An unwind stand consists of an upright plate on a horizontal carriage. A heavy roll hangs in front of the plate and tries to tip it forward. Two of these braces stop that.

Datum: y = 0 at the upright's front face, running back; z = 0 on the carriage's top face.

- The upright is 25 mm thick and has 9 mm holes for each brace at z = 40 and 140.
- The carriage is 20 mm thick and has 9 mm holes at y = 80 and 200.
- The roll's 1000 N acts 215 mm in front of the upright, shared by both braces.
- A reel drive passes overhead: stay below z = 180. The carriage ends at y = 330.
- The brace must keep the two faces square to each other.
- Indoor use, 20 pieces a year.

Each brace takes half of 1000 N × 215 mm, or 107.5 N m. I mill it from 15 mm 6061-T6 precision plate, because its two edges set the stand's squareness and can be cut in one clamping. It is then anodised.

The outline starts at y = 25, against the upright's back, and runs to y = 240, past the rear screw. It rises to 175 mm, under the drive. The corner opposite the right angle carries little, so a slope cuts it away, with 15 mm radii at its ends.

M8 threads 18 mm deep enter both edges on the given holes. The plate leaves 3.5 mm beside each thread. If the upper screw alone held the upright, it would pull 107.5 / 0.14 = 770 N, which is light for M8 in aluminium.

CAD program (build123d, mm):

```python
"""Stand gusset, drawn flat: x is the brief's y, y is the brief's z, and z = 0 is the middle of the thickness."""

from functools import cache
from math import radians, tan
from build123d import *

PLATE_T = 25
GUSSET_T = 15
GUSSET_SCREWS_Y = (80, 200)
GUSSET_SCREWS_Z = (40, 140)
PITCH = {4: 0.7, 5: 0.8, 6: 1, 8: 1.25, 10: 1.5, 12: 1.75, 16: 2, 20: 2.5}  # ISO 261
X = Vector(1, 0, 0)
Y = Vector(0, 1, 0)


def seat(origin, normal, along=None):
    """A place on a face: z is the face's outward normal."""
    return Plane(origin=origin, z_dir=normal, x_dir=along or (Y if abs(Vector(normal).X) > 0.9 else X)).location


def blind(d, depth, seats, core=None, further=0, point=140):
    """A hole that ends in the drill's point; the core drill may go further than the full size."""
    core = core or d
    floor = [(d, -depth), (core, -depth)] if further else []
    tool = Solid.revolve(half_section([(0, 0), (d, 0), *floor, (core, -depth - further), (0, -depth - further - core / 2 / tan(radians(point / 2)))]).face(), 360, Axis.Z)
    with Locations(*seats):
        add(tool, mode=Mode.SUBTRACT)


def tap(d, depth, seats):
    blind(d, depth, seats, round(d - PITCH[d] + 0.01, 1), 3 * PITCH[d])


def half_section(rows):
    """Half the section of a round piece, from rows of (diameter, z) or (diameter, z, chamfer)."""
    corners, points = [Vector(row[0] / 2, row[1]) for row in rows], []
    for k, row in enumerate(rows):
        near = corners[k - 1], corners[(k + 1) % len(rows)]
        points += [corners[k] + (p - corners[k]).normalized() * row[2] for p in near] if len(row) > 2 else [corners[k]]
    with BuildSketch(Plane.XZ) as section:
        Polygon(*points, align=None)
    return section.sketch


@cache
def make_stand_gusset():
    with BuildPart() as gusset:
        with BuildSketch() as outline:
            Polygon((PLATE_T, 0), (240, 0), (240, 35), (PLATE_T + 40, 175), (PLATE_T, 175), align=None)
            fillet([v for v in outline.vertices() if v.X > PLATE_T + 1 and v.Y > 1], 15)
        extrude(amount=GUSSET_T / 2, both=True)
        tap(8, 18, [seat((y, 0, 0), -Y) for y in GUSSET_SCREWS_Y] + [seat((PLATE_T, z, 0), -X) for z in GUSSET_SCREWS_Z])
    return gusset.part


result = make_stand_gusset()
```
